- Closes the belt drive on the far side of a welding robot's forearm, against spatter, dust and knocks.
- Datum: the wrist joint's axis, x toward the tool, z up, y outward from the forearm's middle plane.
- Seat: a flat face at y = 82, with a 0.8 mm seal. The forearm's side is R60 about the datum, blended by R30 into a curved beam of arcs joined by straight tangents: R22 about (−321, −90) and (−321, −31), R500 about (−262, 388), R48 about (0, −2), and a hollow R550 about (−270, 541). At the seat the casting's rounded corner takes up the outer 4 mm, and the belt pocket's edge lies 20 mm inside that line.
- M3 threads at (x, z): (−327, −92), (−327, −29), (−205, −93), (−205, −21), (−86, −64), (−84, 6), (22, −38.5), (22, 38.5).
- Pulleys and shafts reach y = 89.
- Nothing may stand beyond y = 110.
- 300 a year.

The belt stands out past the seat, so the cover has to be a shallow dish with a curved outline and a flat sealing rim. Sand casting in A356 gives that shape from one simple pattern. At 300 a year a die-casting or pressing tool would not pay, and a plastic dish would suffer from spatter.

The dish is 13 mm high with a 4 mm face. Its inside lies at y = 82.8 + 9 = 91.8, which is 2.8 mm clear of the shafts, and its outside at 95.8.

The edge runs 10 mm inside the forearm's side line, clear of the casting's rounded corner. The rim is about 10 mm wide, to the pocket's edge, and carries both seal and screws. Sides have 2° of draft.

Only the rim, the eight 3.4 mm holes and the screw seats are machined. The seats lie 3 mm below the outer face, so M3 cap heads finish flush and do not catch on fixtures. The rest is painted.

The part in build123d (millimetres):

```python
"""Far forearm cover.

x is the brief's x, and y is the brief's z. The rim lies at z = 0, which is y = 82.8 in the brief, and the outside looks toward -z.
"""

import math
from collections import namedtuple
from build123d import *

X, Y, Z = Vector(1, 0, 0), Vector(0, 1, 0), Vector(0, 0, 1)
DRAFT = 1.5
LEAD_IN = 0.5
SEAL_LEAD_ANGLE = 30
PITCH = {3: 0.5, 4: 0.7, 5: 0.8, 6: 1, 8: 1.25, 10: 1.5, 12: 1.75, 20: 1.5}  # M20 x 1.5 is the thread of cable glands
TAP_DRILL = {3: 2.5, 4: 3.3, 5: 4.2, 6: 5, 8: 6.8, 10: 8.5, 12: 10.2, 20: 18.5}
CLEARANCE = {3: 3.4, 4: 4.5, 5: 5.5, 6: 6.6, 8: 9, 10: 11}


def at(origin, way, across=None):
    """A place whose Z points along way."""
    return Plane(origin, across or (Y if abs(Vector(way).X) > 0.99 else X), way).location


def placed(place, points, z=0):
    """Flat points, put at a place."""
    return [(place * Pos(x, y, z)).position for x, y in points]


def corners(width, height, x=0, y=0):
    return [(x + i * width / 2, y + k * height / 2) for i, k in ((-1, -1), (1, -1), (1, 1), (-1, 1))]


Cut = namedtuple("Cut", "name kind size depth way points")
BEAM = [(-321, -90, 22), (-262, 388, 500), (0, -2, 48), (-270, 541, -550), (-321, -31, 22)]
KNUCKLE = 60
BEAM_BLEND = 30
COVER_INSET = 10
POCKET_INSET = 20
SIDE_COVER_HIGH = 13
SIDE_COVER_WALL = 4
SIDE_COVER_SEAT = 10
SIDE_SCREWS = [(-327, -92), (-327, -29), (-205, -93), (-205, -21), (-86, -64), (-84, 6), (22, -38.5), (22, 38.5)]


def tangents(arcs, inset=0):
    """For each arc of an outline: its centre, its radius, and the angles of the normals where it begins and ends."""
    arcs = [(Vector(x, y), r - inset) for x, y, r in arcs]
    normals = [math.atan2((b - a).Y, (b - a).X) - math.acos((r - s) / (b - a).length) for (a, r), (b, s) in zip(arcs, arcs[1:] + arcs[:1])]
    return [(centre, r, normals[k - 1], normals[k]) for k, (centre, r) in enumerate(arcs)]


def outline(arcs, inset=0):
    """The face inside an outline."""
    bends = []
    for centre, r, begin, end in tangents(arcs, inset):
        turn = (end - begin) % math.tau if r > 0 else -((begin - end) % math.tau)
        bends.append([centre + Vector(math.cos(begin + turn * t), math.sin(begin + turn * t)) * r for t in (0, 0.5, 1)])
    pairs = zip(bends, bends[1:] + bends[:1])
    return Face(Wire([e for a, b in pairs for e in (Edge.make_three_point_arc(*a), Edge.make_line(a[2], b[0]))]))


def disc(diameter, x=0, y=0):
    return Face(Wire.make_circle(diameter / 2, Plane((x, y, 0))))


def polygon(points):
    return Face(Wire.make_polygon([Vector(*p) for p in points]))


def half_section(points):
    """(diameter, z) points as a face to revolve about Z."""
    return polygon([(d / 2, 0, z) for d, z in points])


def turned(points, place=Location()):
    return place * Solid.revolve(half_section(points), 360, Axis.Z)


def rod(diameter, start, end, place=Location()):
    return place * Solid.make_cylinder(diameter / 2, abs(end - start), Plane((0, 0, min(start, end))))


def prism(face, start, end, place=Location()):
    return place * Solid.extrude(Pos(0, 0, start) * face, Z * (end - start))


def drafted(face, start, end, edge=0, draft=DRAFT):
    """A flat face drawn from z = start to z = end with draft, its far edge rounded."""
    with BuildPart() as part:
        extrude(face if face.normal_at().Z > 0 else -face, abs(end - start), taper=draft)
        if edge:
            fillet(part.edges().group_by(Axis.Z)[-1], edge)
    solid = part.part.solid()
    return Pos(0, 0, start) * (solid if end > start else solid.mirror(Plane.XY))


def cutter(cut):
    d, deep = cut.size, cut.depth
    if cut.kind == "face":
        return prism(polygon(corners(*d)), 0, deep)
    if cut.kind in ("spot", "clear"):
        return prism(outline(d) if isinstance(d, list) else disc(d), 0, deep)
    if cut.kind == "bore":
        return turned([(0, 0.5), (d + 2 * LEAD_IN, 0.5), (d + 2 * LEAD_IN, 0), (d, -LEAD_IN), (d, -deep), (0, -deep)])
    if cut.kind == "mouth":
        return turned([(0, 0.5), (d + 2 * LEAD_IN, 0.5), (d + 2 * LEAD_IN, 0), (d - 2 * LEAD_IN, -2 * LEAD_IN), (0, -2 * LEAD_IN)])
    if cut.kind == "cone":
        long = deep / math.tan(math.radians(SEAL_LEAD_ANGLE))
        return turned([(0, 0.2), (d + 2 * deep, 0.2), (d + 2 * deep, 0), (d - 2 * deep, -2 * long), (0, -2 * long)])
    if cut.kind == "tap":
        floor = -deep - 3 * PITCH[d]
        return turned([(0, 2), (d, 2), (d, -deep), (TAP_DRILL[d], -deep), (TAP_DRILL[d], floor), (0, floor)])
    return rod(d, -deep, 2)


def machine(*cuts):
    """Takes machined features off the part that is being built."""
    for cut in cuts:
        tool = cutter(cut)
        add([at(p, cut.way) * tool for p in cut.points], mode=Mode.SUBTRACT)


def close(a, b, within=0.05):
    return abs(a - b) < within


def beam_outline(inset=0):
    """Side of the forearm: a curved beam that ends in the round knuckle."""
    with BuildSketch() as sketch:
        add(outline(BEAM, inset))
        Circle(KNUCKLE - inset)
        fillet([v for v in sketch.vertices() if close(math.hypot(v.X, v.Y), KNUCKLE - inset) and v.X < KNUCKLE / 2], BEAM_BLEND + inset)
    return sketch.sketch.face()


def side_cover_cuts(way):
    """The machined features of a forearm cover whose outside looks along way: its rim, and its outside."""
    seat = SIDE_COVER_SEAT
    return ([Cut("rim", "face", (400, 170), 6, -way, [Vector(-142, -26, 0)]),
        Cut("screw holes", "drill", CLEARANCE[3], SIDE_COVER_HIGH + 1, -way, placed(Pos(), SIDE_SCREWS))],
            [Cut("screw seats", "spot", 6, 6, way, placed(Pos(way * seat), SIDE_SCREWS))])


def side_cover_body():
    return drafted(beam_outline(COVER_INSET), -2, SIDE_COVER_HIGH, 1.5, 2)


def side_cover_room():
    return drafted(beam_outline(POCKET_INSET), -2, SIDE_COVER_HIGH - SIDE_COVER_WALL, 2, 2)


def make_near_forearm_cover():
    with BuildPart() as part:
        add(side_cover_body())
        add(side_cover_room(), mode=Mode.SUBTRACT)
        for cuts in side_cover_cuts(Z):
            machine(*cuts)
    return part.part


with BuildPart() as part:
    add(mirror(make_near_forearm_cover(), Plane.XY, mode=Mode.PRIVATE))

result = part.part
```
